- Holds the upper touchdown bearing of a magnetically levitated rotor. The bearing stands still until power fails, then catches the shaft sideways at up to 28,800 rpm.
- Datum: top face of the fixed column; up is positive.
- Column: 90 mm bore, 108 mm outside, six M4 threads on a 99 mm circle. A sensor inside ends at −3 mm and must not be pressed.
- Bearing: 55 × 72 × 9 mm, underside at 0. Its outer ring starts at 66.6 mm diameter.
- Damping: a 72 × 2 mm rubber ring round the bearing.
- Above: a flat retaining plate, 67 mm bore, on the same six screws.
- Gaps: shaft to bearing 0.15 mm; shaft to magnet poles 0.35 mm. The poles' ring is 89.94 mm across and sits in the column's bore. The bearing must stop the shaft before it meets a pole.
- Rotor bell: 109.5 mm bore, roof at +25 mm.
- Landing force isn't known and needs a test.
- Vacuum and dry nitrogen; no grease. 400 a year.

The poles are 0.35 mm from the shaft, so everything here is a share of that gap. The shaft moves 0.15 mm to reach the bearing. A 72.2 mm seat then lets the bearing give 0.1 mm on its rubber ring, and the shaft stops after 0.25 mm.

The cap's 89.94 mm spigot fits the 90 mm column bore. It can sit at most 0.03 mm off centre. The poles' ring has the same fit and can sit 0.03 mm off the other way, which leaves 0.04 mm of the 0.1 mm, less the bearing's own play. The spigot is 2.2 mm long and ends 0.8 mm above the sensor.

I turn the cap from aluminium 6061-T6, the bearing seat and spigot in one chucking.

The seat is 9.06 mm deep for a 9 mm bearing. The retaining plate thus closes on the cap and leaves the bearing free to move sideways. Underneath, a shoulder with a 67 mm bore touches only the outer ring.

The rubber ring's groove is 2.7 mm wide and 75.1 mm across, which squeezes the 2 mm cord by 0.45 / 2 = 22%.

The model, in build123d:

```python
"""Column cap. The solid's z = 0 is the spigot's lower end, 2.2 mm below the column's top face.
The levels below, such as COLUMN_TOP, count from the pump's underside."""

from collections import namedtuple
from math import cos, radians, sin
from build123d import *

DOWN = (Align.CENTER, Align.CENTER, Align.MAX)
CLEAR = {3: 3.4, 4: 4.5, 5: 5.5, 6: 6.6, 8: 9, 16: 17}
CLOSE = 0.06
Turned = namedtuple("Turned", "z h outside bore")


def steps(z, *lengths):
    """Points (r, z) of a stepped face, from z upward: each (diameter, where it ends)."""
    starts = [z] + [top for _, top in lengths]
    return [(d / 2, at) for (d, top), start in zip(lengths, starts) for at in (start, top)]


def turned(outside, bore=None):
    """A half section on its own origin, and the level z at which it stands in the pump."""
    z, top = outside[0][1], outside[-1][1]
    return Turned(z, top - z, *([(r, at - z) for r, at in side] for side in (outside, bore or steps(z, (0, top)))))


def ring(outer, inner, h, z=0):
    return turned(steps(z, (outer, z + h)), steps(z, (inner, z + h)))


def circle(pcd, n, start=0):
    return [(pcd / 2 * cos(a), pcd / 2 * sin(a)) for a in (radians(start + 360 * k / n) for k in range(n))]


def above(points, z):
    return [Pos(x, y, z) for x, y in points]


WEB_TOP = 120
COLUMN_D = 108
COLUMN_BORE = 90
COLUMN_TOP = 293
CAP_BOLTS = circle(99, 6)
SENSOR_H = 10
RING_H = 6
CORE_H = 30
MOTOR_H = 66
MODULE_D = COLUMN_BORE - CLOSE
MOTOR_Z = WEB_TOP + SENSOR_H + 2 * RING_H + CORE_H
CORE_ZS = (MOTOR_Z - RING_H - CORE_H, MOTOR_Z + MOTOR_H + RING_H)
SENSOR_ZS = (WEB_TOP, CORE_ZS[1] + CORE_H + RING_H)
MODULES_TOP = SENSOR_ZS[1] + SENSOR_H
TOP_BEARING = (55, 72, 9)
TOP_BEARING_Z = COLUMN_TOP
DAMPER_PLAY, END_FLOAT, DAMPER_W, DAMPER_H = 0.2, 0.06, 2.7, 1.55
CAP_TOP = TOP_BEARING_Z + TOP_BEARING[2] + END_FLOAT
TOP_DAMPER_Z = TOP_BEARING_Z + TOP_BEARING[2] / 2
CAP_Z = MODULES_TOP + 0.8
CAP = turned(steps(CAP_Z, (MODULE_D, COLUMN_TOP), (COLUMN_D, CAP_TOP)), steps(CAP_Z, (TOP_BEARING[1] - 5, TOP_BEARING_Z), (TOP_BEARING[1] + DAMPER_PLAY, CAP_TOP)))


def section(piece, z=0):
    with BuildSketch(Plane.XZ.shift_origin((0, 0, z))) as half:
        Polygon(*piece.outside, *piece.bore[::-1], align=None)
    return half.sketch


def groove(room):
    revolve(section(room, room.z), Axis.Z, mode=Mode.SUBTRACT)


def hole(places, d, depth):
    with Locations(*places):
        Cylinder(d / 2, depth, align=DOWN, mode=Mode.SUBTRACT)


def damper_groove(bearing, z):
    return ring(bearing[1] + 2 * DAMPER_H, bearing[1], DAMPER_W, z - DAMPER_W / 2)


with BuildPart() as part:
    revolve(section(CAP), Axis.Z)
    groove(damper_groove(TOP_BEARING, TOP_DAMPER_Z - CAP.z))
    hole(above(CAP_BOLTS, CAP.h), CLEAR[4], CAP_TOP - COLUMN_TOP)

result = part.part
```
